The bonding lever of a wire bonder rests on a levelling screw, and this part holds that screw out from the link that sets the height. Heights count from the common pivot axis, and other sizes from the link's front face and inner edge: two M3 screws enter the link 49 and 58 mm up and 6 mm outboard, the M3 levelling screw, 20 mm long with a locknut in front, lies 52.5 mm up and 37 mm inboard, and its tip meets the lever's contact 1.8 mm ahead of the face. Between the two stands the machine's frame, whose edge is 6 mm ahead of that face. The screw is one side of a touchdown contact, wired to a ring tag under the upper M3 screw, and the lever may press on it with 5.4 N; make 300 a year, for dry indoor use.

The finger has to pass in front of the frame, so it is an L. A 16 mm deep foot stands on the link, and a 7 mm thick arm runs inboard from its front. The arm's back is 9 mm ahead of the link's face, 3 mm clear of the frame's edge.

Any bending here shifts the tool's height. The arm is 17 mm high and overhangs 37 mm. Under the full 5.4 N it gives 5.4 x 37³/(3 x 70,000 x 486) = 0.003 mm, so it needs no rib.

The levelling screw's thread runs through all 7 mm of the arm, which is 14 turns of M3. Two 3.4 mm holes through the foot take the fixing screws.

I mill it from 6061 bar in two set-ups. It is nickel plated and not anodised, because the contact's current flows from the levelling screw through the finger to the ring tag, and an anodised skin would insulate both ends.

CAD program (OpenSCAD, mm):

```openscad
// Link finger. x runs forward and z up from the pivot axis, y outboard from the machine's middle;
// the link's front face lies at x = 8 and its inner edge at y = 47.

$fn = 96;

eps = 0.01;

M3_CLEAR = 3.4;
RESET_ANGLE = 4.6;
LINK_Y = [47, 59];
LINK_FRONT = 8;
FINGER_X = [17, 24];
FINGER_Z = [45, 62];
FINGER_SEATS = [for (z = [49, 58]) [LINK_FRONT, 53, z]];
CONTACT = [10, 10, 52];
CONTACT_TIP = 4;
CONTACT_CROWN = 6;

// The centre of the contact's crown, with the lever turned to its reset angle
CROWN_X = CONTACT.x + CONTACT_TIP - CONTACT_CROWN;
LEVELLER = [0, CONTACT.y, CROWN_X * sin(RESET_ANGLE) + CONTACT.z * cos(RESET_ANGLE)];

step = FINGER_X[0];
back = FINGER_X[1];

// Holes along x, from x0 to x1 ahead of each seat
module bores(seats, d, x0, x1) {
    for (s = seats)
        translate(s + [x0 - eps, 0, 0])
            rotate([0, 90, 0])
                cylinder(d = d, h = x1 - x0 + 2 * eps);
}

difference() {
    translate([0, 0, FINGER_Z[0]])
        linear_extrude(FINGER_Z[1] - FINGER_Z[0])
            polygon([
                [LINK_FRONT, LINK_Y[0]],
                [step, LINK_Y[0]],
                [step, 5],
                [back, 5],
                [back, LINK_Y[1]],
                [LINK_FRONT, LINK_Y[1]]
            ]);
    bores(FINGER_SEATS, M3_CLEAR, 0, back - LINK_FRONT);
    bores([LEVELLER], 3, step, back);
}
```
